A cutting torch sits on a 6 mm steel plate that must rise 12 mm when the nozzle touches the work, and no further. Two of these parts guide that movement. All heights are from the aluminium face on which the part stands, which has an M4 thread 12 mm deep on the part's axis. The plate's underside rests at 1.5 mm, and its 14 mm hole surrounds the part; the plate can also tilt 5 degrees or turn 3 degrees, and either shifts the hole by up to about 2.8 mm. A coil spring, 16.8 mm inside and 20 mm outside, sits on the plate and must be held at 30 mm long. It pushes with 30 N at rest and 50 N at full rise, where the plate may strike with 200 N. Annual quantity: 100.

One turned post does three jobs, in three diameters. The 8 mm stem leaves 3 mm all round in the plate's hole, more than the 2.8 mm that a tilt or a turn shifts it. At 19.5 mm the post steps up to 16 mm, which cannot pass the 14 mm hole: 1.5 + 6 + 12 = 19.5, so the plate stops after exactly 12 mm. The same 16 mm diameter guides the upper part of the spring from inside, with 0.4 mm of clearance all round.

The 21 mm head covers the spring's full width. Its underside is at 37.5 mm, 30 mm above the plate's top. With 3 mm of head the post is 40.5 mm long.

An M4 x 50 screw through the 4.5 mm bore takes 9.5 mm of the thread. C45 bar resists the plate's knocks at the step: 200 N on its 47 mm² overlap is about 4 MPa. Blackening keeps rust down without building up the diameters.

The part in FreeCAD (millimetres):

```python
"""Float post. Its head seats the spring, and the step under its guide ends the float."""

import FreeCAD as App
import Part
from FreeCAD import Vector

CLEAR = {3: 3.4, 4: 4.5, 5: 5.5, 6: 6.6, 8: 9, 10: 11, 12: 13.5}  # ISO 273 medium
LAND_H = 1.5
FLOAT = 12
FLOAT_T = 6
FLOAT_STEM_D = 8
FLOAT_GUIDE_D = 16
FLOAT_HEAD_D = 21
FLOAT_HEAD = 3
FLOAT_SPRING_L = 30
FLOAT_STEM_L, FLOAT_POST_L = LAND_H + FLOAT_T + FLOAT, LAND_H + FLOAT_T + FLOAT_SPRING_L + FLOAT_HEAD


def boss(d, start, end):
    """Cylinder along Z."""
    return Part.makeCylinder(d / 2, end - start, Vector(0, 0, start))


post = boss(FLOAT_STEM_D, 0, FLOAT_STEM_L)
post = post.fuse(boss(FLOAT_GUIDE_D, FLOAT_STEM_L, FLOAT_POST_L))
post = post.fuse(boss(FLOAT_HEAD_D, FLOAT_POST_L - FLOAT_HEAD, FLOAT_POST_L))
post = post.cut(boss(CLEAR[4], 0, FLOAT_POST_L))

result = post.removeSplitter()
Part.show(result)
```
